On the back of a foam toy quadcopter, a lid has to close the electronics bay and hold the foam body down on the frame beneath. Take the centre of the lid's rim plane as datum, z up, nose toward -y.

The lid sits in a foam recess of 33.4 x 60.4 mm with corners of about 4 mm radius. Four frame posts, 3.6 mm across, stand at (±12.8, ±26) and rise 0.8 mm above the rim plane. They take 1.7 x 6.5 mm tapping screws with 3.2 mm heads, 1.4 mm high. Inside, leads rise to z 1.5, and a wire aerial reaches z 3.2 from (9.5, 21.5) to (4, 4).

The foam pushes back all round the rim. A later version carries a 5 g camera on top. Screw heads must not stand out. Yearly need: 200,000.

The lid is a thin shell with a flat rim, which suits an ABS injection moulding parted at that rim.

It measures 33 x 60 mm and so drops into the recess with 0.2 mm a side. The roof and skirt are 1 mm thick. The roof is arched across, 7.5 mm over the rim at the centre, and falls 2 degrees toward the tail. That clears the aerial and stiffens the face under the camera.

The corners are filled out into screw bosses joined to the skirt, so the clamping force goes straight into the rim. Each has a tapered socket 0.8 mm deep that finds its post. The head bears 1 mm above the post's end, at the bottom of a well 4 mm wide, and stays below the roof. That leaves 5.5 mm of the screw in the post.

CAD program (CadQuery, mm):

```python
"""Pod cover. The rim plane, z 0 in the brief, lies at z 40 here; x and y are the same."""

import math
import cadquery as cq

WALL = 1.0                       # aircraft mouldings
POD_W, POD_L, POD_R = 33, 60, 4
COVER_SEAT, COVER_CROWN, COVER_SLOPE = 40, 47.5, 2           # crown over the centre; it falls to the rear
COVER_ARCH_W, COVER_ARCH_H, COVER_FLANK_H = 21, 1.9, 3.3
POSTS = [(sx * 12.8, sy * 26) for sx in (1, -1) for sy in (1, -1)]
POST_D, POST_SPIGOT = 3.6, 0.8
ST17 = (1.7, 3.2, 1.4, 1.35, 2)


def slope(degrees):
    return math.tan(math.radians(degrees))


def cones(z0, z1, d, draft):
    """A round core pin at each post, d across at z0, that narrows toward z1."""
    return (
        cq.Workplane("XY", origin=(0, 0, z0))
        .pushPoints(POSTS)
        .circle(d / 2)
        .extrude(z1 - z0, taper=draft)
    )


def block(x, y, z0, z1, w, l, r, draft):
    """A rib, pad or pocket, w by l at z0 with corner radius r, that narrows toward z1."""
    sections = [
        cq.Sketch()
        .rect(w - 2 * less, l - 2 * less)
        .vertices()
        .fillet(r - less)
        .moved(cq.Location((0, 0, z - z0)))
        for z, less in ((z0, 0), (z1, abs(z1 - z0) * slope(draft)))
    ]
    return cq.Workplane("XY", origin=(x, y, z0)).placeSketch(*sections).loft(ruled=True)


def cover_roof(drop):
    """All that lies under the cover's arched face, or under a face so much lower."""
    y, half, arch_half = -POD_L / 2 - 2, POD_W / 2 + 1, COVER_ARCH_W / 2
    crown = COVER_CROWN - y * slope(COVER_SLOPE) - drop
    section = (
        cq.Workplane("XZ", origin=(0, y, 0))
        .moveTo(-arch_half, crown - COVER_ARCH_H)
        .threePointArc((0, crown), (arch_half, crown - COVER_ARCH_H))
        .lineTo(half, crown - COVER_FLANK_H)
        .lineTo(half, 30)
        .lineTo(-half, 30)
        .lineTo(-half, crown - COVER_FLANK_H)
        .close()
    )
    face = cq.Face.makeFromWires(section.val())
    face = face.fillet2D(8, [v for v in face.Vertices() if abs(abs(v.X) - arch_half) < 0.01])
    return cq.Workplane(obj=cq.Solid.extrudeLinear(face, cq.Vector(0, -2 * y, 2 * y * slope(COVER_SLOPE))))


_, head, _, _, clear = ST17

part = (
    block(0, 0, COVER_SEAT, 52, POD_W, POD_L, POD_R, 1)
    .intersect(cover_roof(0))
    .edges()
    .filter(lambda e: min(e.startPoint().z, e.endPoint().z) > COVER_SEAT + 1 and e.Length() < POD_L - 1)
    .fillet(0.4)
)

room = block(0, 0, COVER_SEAT - 1, 52, POD_W - 2 * WALL, POD_L - 2 * WALL, POD_R - WALL, 1).intersect(cover_roof(WALL))
for x, y in POSTS:      # screw bosses, joined fully to the corners
    room = room.cut(
        block(x + math.copysign(2, x), y + math.copysign(2, y), 52, COVER_SEAT - 2, head + 6.9, head + 6.9, 3, 1)
    )

result = (
    part.cut(room)
    .cut(cones(COVER_SEAT + POST_SPIGOT + WALL, 52, head + 0.8, -1))
    .cut(cones(COVER_SEAT, COVER_SEAT + POST_SPIGOT, POST_D + 0.7, 15))
    .cut(cones(COVER_SEAT, 52, clear, 0))
)
```
